- Three of these rings, stacked, stop a ball valve's line fluid from leaking out along its turning stem. That makes 9,000 a year.
- Stem: 17.9 mm. Packing box: 23 mm bore.
- Heights are from the box's floor. The stack fills the space from 1.5 to 7.5 mm.
- The base ring below has a 90° ridge, 2 mm wide and 1 mm high, on a 20.5 mm circle. The gland bush above has a groove of the same shape and size.
- Springs press the stack with 1,600 N and follow it as it settles.
- The stem makes a quarter turn to open and another to shut, 60 times a day for ten years, without grease.
- Up to 40 bar of water, light oil or nitrogen, and low-pressure steam at 150 °C.

A seal that runs dry on a steel stem, in oil and in 150 °C steam, points to PTFE. The ring is turned from tube.

- **Section.** A groove below and a ridge above, both at 90°, make a chevron. The 45° flanks turn the axial load sideways and press the ring against stem and box.
- **Nesting.** Ridge and groove are each 2 mm wide and 1 mm deep, so the rings fit each other as well as the base and the gland. Each adds 2 mm, and three fill the 6 mm.
- **Fit.** The ring is 23 mm outside and 17.9 mm inside, with no clearance on either side.
- **Load.** 1,600 N / 164 mm² = 10 MPa, which is over twice the line's 4 MPa.

PTFE creeps under such a load, so the ring relies on the springs to keep it tight.

The model, in CadQuery:

```python
"""Packing ring. z = 0 is its own underside, which lies 1.5, 3.5 or 5.5 mm above the box's floor."""

import cadquery as cq

PLAY = 0.1  # comes off the shaft
STEM_D = 18
BOX_D = 23
BASE_T = 1.5
PACKING_T = 2
VEE = 1
VEE_R = (BOX_D + STEM_D) / 4


def turned(*outline):
    """A solid of revolution about z, from (radius, z) corners."""
    return cq.Workplane("XZ").polyline(outline).close().revolve(360, (0, 0, 0), (0, 1, 0))


def ring(outside, inside, height):
    return cq.Workplane("XY").circle(outside / 2).circle(inside / 2).extrude(height)


def vee(z):
    return turned((VEE_R - VEE, z), (VEE_R + VEE, z), (VEE_R, z + VEE))


def make_packing_base(thickness=BASE_T):
    return ring(BOX_D, STEM_D - PLAY, thickness).union(vee(thickness))


chevron = make_packing_base(PACKING_T).cut(vee(0))

result = chevron
```
